The outer wheel bearing of a scaffold's drive box sits in a round housing, 76 mm in diameter with a 42 mm bore, and needs a cap that holds its outer ring against up to 0.9 kN outwards and shuts out dust. Measured from the housing's outer face, the ring lies 2 mm inside, a turning washer of 26 mm diameter stands 2.5 mm proud, and the box's sheet cover lies flat 10 mm out, held on the axle's line by an M5 screw that reaches 6 mm inward. Four M5 cap screws with 5 mm high heads pass through on a 62 mm circle, at 45 degrees, into the plate behind the housing; 200 caps are needed a year.

The cover's position sets the thickness: 10 mm from housing to sheet, so the cap also backs the cover up. I turn it from 6061-T6 bar at the housing's 76 mm diameter.

A spigot 2 mm long and 41.9 mm in diameter enters the bore and meets the outer ring. Inside it, a recess of 36 mm diameter goes 3 mm past the housing's face. This clears the turning washer by 0.5 mm, and leaves the inner ring free.

Seven millimetres of floor remain. The central M5 thread goes through it, and the cover's screw, 6 mm in, stops short of the washer.

The four cap screws sit in counterbores 5.4 mm deep, so their heads lie 0.4 mm below the face and the cover rests flat. Under each head 4.6 mm of metal carries its quarter of the 0.9 kN.

CAD program (OpenSCAD, mm):

```openscad
// Bearing cap. z = 0 lies on the housing; the spigot holds the outer ring, and the cover is screwed to its middle.

$fn = 180;

SHEET = 2;
PLATE = 5;
LEAD_IN = 0.5;
BOX_OUT = 59;
CLEAR_5 = 5.5;                           // ISO 273 clearance hole
CHEEK_IN = 28;
CHEEK_OUT = CHEEK_IN + PLATE;
BEARING_D = 42;                          // 6004
BEARING_W = 12;
HOUSING_D = 76;
HOUSING_T = 14;
HOUSING_PCD = 62;
SHOULDER_D = 36;
CAP_T = BOX_OUT - SHEET - CHEEK_OUT - HOUSING_T;
CAP_RECESS = 5;
CAP_BORE = 10;
CAP_SINK = 5.4;

CAP_FIT = BEARING_D - 0.1;
CAP_SPIGOT = HOUSING_T - BEARING_W;

spigot = CAP_FIT / 2;
rim = HOUSING_D / 2;
c = LEAD_IN;
floor_z = CAP_RECESS - CAP_SPIGOT;
eps = 0.01;

// Revolves (radius, z) corners about z.
module turned(profile) {
    rotate_extrude() polygon(profile);
}

module bolt_circle(pcd) {
    for (a = [45 : 90 : 315])
        rotate([0, 0, a]) translate([pcd / 2, 0, 0]) children();
}

module counterbore_hole(d, bore, sink) {
    translate([0, 0, -eps]) cylinder(d = d, h = CAP_T + 2 * eps);
    translate([0, 0, CAP_T - sink]) cylinder(d = bore, h = sink + eps);
}

module cap() {
    difference() {
        turned([
            [0, floor_z], [SHOULDER_D / 2, floor_z], [SHOULDER_D / 2, -CAP_SPIGOT],
            [spigot - c, -CAP_SPIGOT], [spigot, c - CAP_SPIGOT], [spigot, 0],
            [rim, 0], [rim, CAP_T - c], [rim - c, CAP_T], [0, CAP_T]
        ]);
        translate([0, 0, floor_z - eps]) cylinder(d = 5, h = CAP_T - floor_z + 2 * eps);
        bolt_circle(HOUSING_PCD) counterbore_hole(CLEAR_5, CAP_BORE, CAP_SINK);
    }
}

cap();
```
